- Sets the end play of a shaft's taper bearings: it fills the gap between a bearing cartridge's flange and the housing.
- The gap is measured at each assembly and lies between 1.6 and 2.4 mm. Both faces must be parallel, as the bearing's alignment depends on them.
- Datum: the shaft's axis.
- The cartridge's pilot, Ø90, passes through; its flange is Ø128.
- Six M8 screws on Ø108, evenly spaced, clamp the joint.
- Two M5 jack screws on the same circle, midway between M8 screws, press on this joint when the cartridge is forced off.
- Some oil; no movement. 120 a year, two to a machine.

What matters is an exact thickness that is known only at assembly. A ring is laser cut from DC01 sheet with stock and ground on both faces until the end play is gone. It is drawn at the nominal 2 mm. One solid ring keeps its faces parallel, where a stack of foils could trap dirt.

The outside follows the flange at Ø128, so the clamped area is as wide as the joint allows. The bore is Ø90.5: it clears the pilot by 0.25 mm all round and leaves the centring to the housing. Six Ø9 holes pass the M8 screws.

There are no holes opposite the jack screws. Their tips therefore push on the shim, which is cheap to replace, and not on the housing's machined seat.

CAD program (CadQuery, mm):

```python
"""Shim."""

import cadquery as cq

FLANGE_D = 128
FLANGE_SCREW_R = 54
FLANGE_SCREWS = 6
PILOT_D = 90
SHIM_T = 2  # ground at assembly, by 0.4 more or less, until the camshaft has no end play
THREADS = {  # pitch, tapping drill, clearance hole, counterbore
    4: (0.7, 3.3, 4.5, 8),
    5: (0.8, 4.2, 5.5, 10),
    6: (1, 5, 6.6, 11),
    8: (1.25, 6.8, 9, 14),
    10: (1.5, 8.5, 11, 17.5),
    12: (1.75, 10.2, 13.5, 20),
}

shim = (
    cq.Workplane("XY")
    .circle(FLANGE_D / 2)
    .circle(PILOT_D / 2 + 0.25)
    .extrude(SHIM_T)
)
screw_holes = (
    cq.Workplane("XY")
    .polarArray(FLANGE_SCREW_R, 180 / FLANGE_SCREWS, 360, FLANGE_SCREWS)
    .circle(THREADS[8][2] / 2)
    .extrude(SHIM_T)
)

result = shim.cut(screw_holes)
```
